Inside a brushless motor that turns at up to 3600 rpm, two sealed 6001 bearings (12 x 28 x 8 mm) sit on a 12 mm shaft. Their outer rings butt against the two ends of a 16 mm long land in the housing, whose bore there is 25 mm. The inner rings, 17.1 mm over their shoulders, are clamped along the shaft by an M5 screw that can pull up to 6 kN. This part keeps the inner rings apart and turns with them. The motor is open to damp, salty air. Forty a year are wanted.

If this spacer is shorter than the housing's land, the clamp screw squeezes the balls sideways; if it is longer, it keeps the outer rings from seating on the land. Length is therefore the size that counts: 16 mm, with the parted face ground square and matched to the land.

It is a plain ring turned from stainless 303 bar, which stands the damp without a coating that would upset the length. The bore is 12.1 mm, so it slides over the shaft and leaves the centring to the bearings. The outside is 16 mm, about 0.5 mm inside the rings' shoulders all round, so it touches only the inner rings and keeps off the seals.

That leaves 86 mm² of section. The screw's 6 kN makes 70 MPa, far below what the steel stands.

The part in FreeCAD (millimetres):

```python
"""Bearing sleeve."""

import FreeCAD as App
import Part
from FreeCAD import Vector

BEARING_W = 8
BEARING_Z = (6, 30)
SPACER_D = 16
SPACER_BORE = 12.1
SLEEVE_L = BEARING_Z[1] - BEARING_Z[0] - BEARING_W

tube = Part.makeCylinder(SPACER_D / 2, SLEEVE_L)
bore = Part.makeCylinder(SPACER_BORE / 2, SLEEVE_L)

result = tube.cut(bore)
Part.show(result)
```
